When a robot arm has lost power, a fitter must lift its brake pin by hand to move a joint. Please design the grip for that pin. The pin ends in a steel rod, 2.02 mm in diameter, which comes up through the centre of a solenoid 12 mm across. Measured from the solenoid's top face, the rod's end stands at 1.8 mm with the pin dropped and at 4.0 mm with it lifted. A cover closes the space 4.6 mm above that face; the fitter takes it off first. The spring pulls back with 0.6 N at the bottom and 1.3 N at the top. The grip moves with the pin at every start and stop, and must not touch solenoid or cover. Three joints have one, so 1,200 a year.

With the pin dropped, only 1.8 mm of rod is free, so the grip has to be a thin disc that a fingernail can get under. I make it 1.5 mm thick and set it flush with the rod's end. That leaves 0.3 mm above the solenoid when the pin is down, and 0.6 mm to the cover when it is up.

The rim is 6.5 mm across. Its underside slopes up from 3.5 mm at the hub to the rim, so the gap at the edge is 0.3 + 0.75 = 1.05 mm, enough for a nail or a thin blade. Lifting takes only 1.3 N against the spring, but that holds only for a joint without load. Where the arm's weight turns the joint, the brake presses sideways on the pin and friction adds to the pull, and the arm falls as soon as the pin comes up. The fitter must prop or hold the arm before lifting the pin, and the service instructions must say so.

The 2 mm bore presses onto the 2.02 mm rod, which needs no screw in this space. It is turned from 6061-T6 bar and bored and parted off in one clamping. Aluminium adds little mass to a pin that a light spring must drop.

The model, in build123d:

```python
"""Release knob. Z = 0 is the underside of its hub, 0.3 above the solenoid's top face with the pin dropped; Z points to the cover."""

import math
from build123d import *

PIN_ROD = (2, 7.5)
KNOB = (6.5, 1.5)  # lifts the pin by hand once the cap is off


def chamfered(corners):
    """The points of a half section (radius, z); a third number at a corner breaks it by so much."""
    points = []
    for before, (r, z, *size), after in zip(corners[-1:] + corners[:-1], corners, corners[1:] + corners[:1]):
        ways = [(p[0] - r, p[1] - z) for p in (before, after)]
        points += [(r + a * size[0] / math.hypot(a, b), z + b * size[0] / math.hypot(a, b)) for a, b in ways] if size else [(r, z)]
    return points


def half_section(corners):
    with BuildSketch(Plane.XZ) as sketch:
        with BuildLine():
            Polyline(chamfered(corners), close=True)
        make_face()
    return sketch.sketch


def knob_section():
    return [(PIN_ROD[0] / 2, 0), (KNOB[0] / 2 - 1.5, 0), (KNOB[0] / 2, KNOB[1] / 2), (KNOB[0] / 2, KNOB[1]), (PIN_ROD[0] / 2, KNOB[1])]


with BuildPart() as part:
    revolve(half_section(knob_section()), Axis.Z)

result = part.part
```
